A ball nut in a therapy device pulls on a load cell mounted above its screw, so its bracket tries to tilt. We need the piece that ties this bracket to a guide block of its own.

Datum: centre of the block's top face, x along the rail, z up. The block is 27 mm wide, with four M3 threads on a 20 mm square, 3.5 mm deep. The bracket's flat rear face stands at x = −27. It has two 4.8 mm clearance holes for M4 screws at y = 0, z = 17.5 and 31.5, and is positioned last, so the face it meets must be flat and square to the rail.

The tilt is 180 N × 26 mm = 4.7 N m about y, in either direction: the motor pushes with 160 N at most, but in a knock the overload stop relieves the cell only from 180 N. A moving plate and a rod leave room from x = −28.5 to 18 and from y = −20 to 17. Clean, dry, 20 a year.

The piece has to turn a horizontal seat into a vertical one without adding play, so I mill it as a single L from aluminium: a 12 mm bar on the block and an 11 mm post at its front end. A bolted-on post would add a joint in the very path that must stay stiff.

The post is 37.5 mm high, which leaves 6 mm above the upper screw, and its full 11 mm thickness is threaded M4. Both limbs are 28 mm wide, just over the block's width.

The four block screws sit in counterbores 7 mm deep. They leave 5 mm under the heads, so M3 × 8 screws reach 3 mm into the 3.5 mm threads. The front counterbores clear the post by 3 mm.

The weakest section runs through those two counterbores, where 16 mm of full-depth bar is left: 4700 N mm / (16 × 12² / 6) = 12 MPa. The upright edges at both ends are rounded by 2 mm.

The part in OpenSCAD (millimetres):

```openscad
// Guide bar.

$fn = 96;
eps = 0.01;

CLEAR_M3 = 3.4;
COUNTERBORE_M3 = 6;
FOOT_H = 3;
BASE_T = 6;
DECK = FOOT_H + BASE_T;
SKIM = 0.5;
SEAT_Z = DECK - SKIM;
RAIL_Y = 50;
BLOCK_H = 13;
BLOCK_PITCH = 20;
BLOCK_GRIP = 5;
NUT_BLOCK = [130, RAIL_Y];
AXIS_Z = 40;
BRACKET_X = 88;
BRACKET_T = 15;
BRACKET_REAR = BRACKET_X + BRACKET_T;
CARRIAGE_Z = SEAT_Z + BLOCK_H;
CARRIAGE_T = 10 - SKIM;
CARRIAGE_TOP = CARRIAGE_Z + CARRIAGE_T;
GUIDE_REAR = 146;
GUIDE_W = 28;
GUIDE_T = 12;
POST_T = 11;
CORNER_R = 2;
TAP_R = 2;
REACH_LOW = CARRIAGE_TOP + 2 - AXIS_Z;
REACH_TOP = 19;
POST_X = BRACKET_REAR - NUT_BLOCK[0];
POST_H = AXIS_Z + REACH_TOP - CARRIAGE_Z;
GUIDE_SCREWS = [for (z = [REACH_LOW + 6, REACH_TOP - 6]) [RAIL_Y, z]];
POST_TAPS = [for (s = GUIDE_SCREWS) [POST_X, s[0] - NUT_BLOCK[1], AXIS_Z + s[1] - CARRIAGE_Z]];

// The four corners of a hole pattern.
function grid(a) = [for (u = [-1, 1], v = [-1, 1]) [u * a / 2, v * a / 2]];

// Outline of the bar from above, with rounded ends.
module outline() {
    offset(r = CORNER_R) offset(delta = -CORNER_R)
        translate([POST_X, -GUIDE_W / 2])
            square([GUIDE_REAR - BRACKET_REAR, GUIDE_W]);
}

// Counterbored screw hole, going down from the top of the bar.
module counterbore_hole() {
    translate([0, 0, -GUIDE_T - eps])
        cylinder(d = CLEAR_M3, h = GUIDE_T + 2 * eps);
    translate([0, 0, BLOCK_GRIP - GUIDE_T])
        cylinder(d = COUNTERBORE_M3, h = GUIDE_T - BLOCK_GRIP + eps);
}

// Sits on its own guide block; the nut bracket is screwed to the front of its post.
module guide_bar() {
    difference() {
        union() {
            linear_extrude(GUIDE_T) outline();
            linear_extrude(POST_H)
                intersection() {
                    outline();
                    translate([POST_X - 1, -GUIDE_W / 2 - 1])
                        square([POST_T + 1, GUIDE_W + 2]);
                }
        }
        for (p = grid(BLOCK_PITCH))
            translate([p[0], p[1], GUIDE_T]) counterbore_hole();
        for (at = POST_TAPS)
            translate(at) rotate([0, 90, 0])
                translate([0, 0, -eps]) cylinder(r = TAP_R, h = POST_T + 2 * eps);
    }
}

guide_bar();
```
